A servo motor hangs on its machine by this shield, which also carries the front bearing and the shaft seal. Depths count back from the mounting face. The machine has a seat for an FF165 flange, whose spigot is 130 j6 and 3.5 mm high, and four M10 screws on a 165 mm circle; the flange is 142 mm square. The housing begins at 11.5 mm, with a 132 H7 bore and four M10 threads at ±42.3, ±61 mm. A 62 x 16 mm bearing starts at 13 mm and loads the shield with 1,330 N across the axis. A plate with four M4 screws on a 73 mm circle clamps it from behind. A 62 x 7 mm seal lies from 3 to 10 mm and runs on a 50 mm shaft nut, which turns inside the shield from the mounting face back to the bearing. A coupling turns in the plane of the mounting face, and the winding, open to 86.4 mm, starts at 23.5 mm. The motor is IP65; 1,500 a year.

Gravity die casting in A356 forms the ribbed recess directly; fits, faces, edges and holes are machined.

Bearing and seal sit in 62 mm bores from opposite sides of a 3 mm lip, which stops both. The hub's front face is 1 mm behind the mounting face, so the coupling runs free. Its rear part is 82 mm across and passes inside the winding. It ends 0.2 mm short of the bearing, so the plate bears on the ring before it can touch the hub.

A 5 mm web joins hub and register. Eight ribs, 10.5 mm high, stiffen it without a thick wall. With 3 degrees of draft they grow from 3.2 to 4.3 mm at the foot. Four of them stand over the M4 holes.

The housing screws' seats are 6.3 mm deep, so 6 mm heads stay below the mounting face. The register, 8 mm long, carries a groove for a 1.5 mm O-ring.

CAD program (CadQuery, mm):

```python
"""Front shield. z = 0 is the mounting face and z points to the machine, so stations behind it, which end in _AT, are negative."""

import math
import cadquery as cq

FRAME = 142
CORNER_CUT = 12
FLANGE_T = 11.5
BOLT_CIRCLE = 165
BOLT_HOLE = 11
SPIGOT_D = 130
SPIGOT_H = 3.5
EDGE = 0.5  # chamfer on machined edges
LEAD_IN = 1  # the chamfer where the seal enters is 1.5 times this long
PITCH = {3: 0.5, 4: 0.7, 8: 1.25, 10: 1.5, 30: 1.5}
DRILL_POINT = 140
RECESS_MOUTH_D = 123
RECESS_FOOT_D = 119.5
RIBS = 8
RIB_W = 3.2
RIB_TOP_AT = -3
POCKET_INNER_D = 73.5
POCKET_OUTER_D = 118.5
POCKET_FLOOR_AT = -13.5
POCKET_DRAFT = 3
CAST_FILLET = 2.5
HUB_D = 72
HUB_FACE_AT = -1
WEB_BACK_AT = -18.5
INNER_HUB_D = 82
LIP_D = 56
REGISTER_L = 8
REGISTER_WALL = 5
TIE_X, TIE_Y = 42.3, 61
TIE_HOLE = 11
TIE_SEAT_D = 17
TIE_SEAT_DEPTH = 6.3
TIE_SEAT_EDGE = 0.4
GROOVE_DEPTH = 1.15
GROOVE_W = 2.1
GROOVE_FROM = 2.5  # from the seat face
FRONT_BEARING = (30, 62, 16, 40.3)
FRONT_BEARING_AT = -13  # its front face
PLATE_CIRCLE = 73
PLATE_GAP = 0.2
PLATE_AT = FRONT_BEARING_AT - FRONT_BEARING[2]
SEAL_AT = -10  # its back, on the hub's lip
STATOR_D = 132
THREAD_DEPTH = {3: 8.5, 4: 11.5}


def tan(degrees):
    return math.tan(math.radians(degrees))


def polar(radius, degrees):
    return (radius * math.cos(math.radians(degrees)), radius * math.sin(math.radians(degrees)))


def round_piece(corners, angle=360):
    """A round piece about the z axis, from corners (radius, z) of half its section."""
    return cq.Workplane("XZ").polyline(corners).close().revolve(angle, (0, 0, 0), (0, 1, 0))


def drilled_depth(d, depth):
    """Full diameter under a thread of that depth."""
    return depth + 3 * PITCH[d]


def tapped_hole(d, depth):
    """What drill and tap take out of a blind hole, from z = 0 downward."""
    core, deep = (d - PITCH[d]) / 2, drilled_depth(d, depth)
    return round_piece([(0, 0), (d / 2, 0), (d / 2, -depth), (core, -depth), (core, -deep), (0, -deep - core / tan(DRILL_POINT / 2))])


def register(d, length, seat, way, play=0):
    """Corners of a centring spigot with its O-ring groove, from the seat face at z = seat to its end."""
    r = (d - play) / 2
    floor = d / 2 - GROOVE_DEPTH
    corners = [(r, 0), (r, GROOVE_FROM), (floor, GROOVE_FROM), (floor, GROOVE_FROM + GROOVE_W), (r, GROOVE_FROM + GROOVE_W), (r, length - EDGE), (r - EDGE, length)]
    return [(x, seat + way * z) for x, z in corners]


TIES = [(sx * TIE_X, sy * TIE_Y) for sx, sy in ((1, 1), (-1, 1), (-1, -1), (1, -1))]
BOLTS = [polar(BOLT_CIRCLE / 2, 45 + 90 * k) for k in range(4)]
PLATE_SCREWS = [polar(PLATE_CIRCLE / 2, 45 + 90 * k) for k in range(4)]
INNER_HUB_AT = PLATE_AT + PLATE_GAP
FRONT_REGISTER_AT = -FLANGE_T - REGISTER_L
SPIGOT_FACE = [(SPIGOT_D / 2, 0), (SPIGOT_D / 2, SPIGOT_H - EDGE), (SPIGOT_D / 2 - EDGE, SPIGOT_H), (RECESS_MOUTH_D / 2, SPIGOT_H), (RECESS_FOOT_D / 2, RIB_TOP_AT)]
HUB_FACE = [(HUB_D / 2, RIB_TOP_AT), (HUB_D / 2, HUB_FACE_AT - EDGE), (HUB_D / 2 - EDGE, HUB_FACE_AT)]
SEAL_SEAT = [(FRONT_BEARING[1] / 2 + EDGE, HUB_FACE_AT), (FRONT_BEARING[1] / 2, HUB_FACE_AT - LEAD_IN * 1.5), (FRONT_BEARING[1] / 2, SEAL_AT), (LIP_D / 2, SEAL_AT)]  # DIN 3760
FRONT_SEAT = [(FRONT_BEARING[1] / 2 + EDGE, INNER_HUB_AT), (FRONT_BEARING[1] / 2, INNER_HUB_AT + EDGE), (FRONT_BEARING[1] / 2, FRONT_BEARING_AT), (LIP_D / 2, FRONT_BEARING_AT)]
FRONT_REGISTER = register(STATOR_D, REGISTER_L, -FLANGE_T, -1)
FRONT_WEB = [(STATOR_D / 2 - REGISTER_WALL, FRONT_REGISTER_AT), (STATOR_D / 2 - REGISTER_WALL - 1, WEB_BACK_AT),
             (INNER_HUB_D / 2 + (WEB_BACK_AT - INNER_HUB_AT) * tan(POCKET_DRAFT), WEB_BACK_AT), (INNER_HUB_D / 2, INNER_HUB_AT)]


def rib_pocket(top=SPIGOT_H + 3):
    """One cast pocket between two ribs, from its floor up to z = top."""
    below, above = (RIB_TOP_AT - POCKET_FLOOR_AT) * tan(POCKET_DRAFT), (top - RIB_TOP_AT) * tan(POCKET_DRAFT)
    inner, outer, half = POCKET_INNER_D / 2, POCKET_OUTER_D / 2, RIB_W / 2
    rib = (
        cq.Workplane("YZ")
        .polyline([(-half - below, POCKET_FLOOR_AT), (half + below, POCKET_FLOOR_AT), (half - above, top), (-half + above, top)])
        .close()
        .extrude(FRAME, both=True)
    )
    return (
        round_piece([(inner + below, POCKET_FLOOR_AT), (outer - below, POCKET_FLOOR_AT), (outer + above, top), (inner - above, top)], 360 / RIBS)
        .cut(rib)
        .cut(rib.rotate((0, 0, 0), (0, 0, 1), 360 / RIBS))
        .edges("not >Z")
        .fillet(CAST_FILLET)
    )


# the foot of the inner hub, where it meets the web, is rounded
body = (
    round_piece([*SPIGOT_FACE, *HUB_FACE, *SEAL_SEAT, *FRONT_SEAT[::-1], *FRONT_WEB[::-1], *FRONT_REGISTER[::-1]])
    .edges("%CIRCLE")
    .filter(lambda e: abs(e.Center().z - WEB_BACK_AT) < 0.01 and e.radius() < INNER_HUB_D / 2 + 1)
    .fillet(CAST_FILLET)
)

shield = (
    cq.Workplane("XY")
    .rect(FRAME, FRAME)
    .extrude(-FLANGE_T)
    .edges("|Z")
    .chamfer(CORNER_CUT)
    .faces(">Z")
    .workplane()
    .hole(POCKET_OUTER_D + 4)
    .union(body)
)

pocket = rib_pocket()
for k in range(RIBS):
    shield = shield.cut(pocket.rotate((0, 0, 0), (0, 0, 1), k * 360 / RIBS))

shield = (
    shield.pushPoints(BOLTS)
    .cskHole(BOLT_HOLE, BOLT_HOLE + 2 * EDGE, 90)
    .pushPoints(TIES)
    .cskHole(TIE_SEAT_D, TIE_SEAT_D + 2 * TIE_SEAT_EDGE, 90, depth=TIE_SEAT_DEPTH)
    .pushPoints(TIES)
    .hole(TIE_HOLE)
)

hole = tapped_hole(4, THREAD_DEPTH[4]).rotate((0, 0, 0), (1, 0, 0), 180)
for x, y in PLATE_SCREWS:
    shield = shield.cut(hole.translate((x, y, INNER_HUB_AT)))

result = shield
```
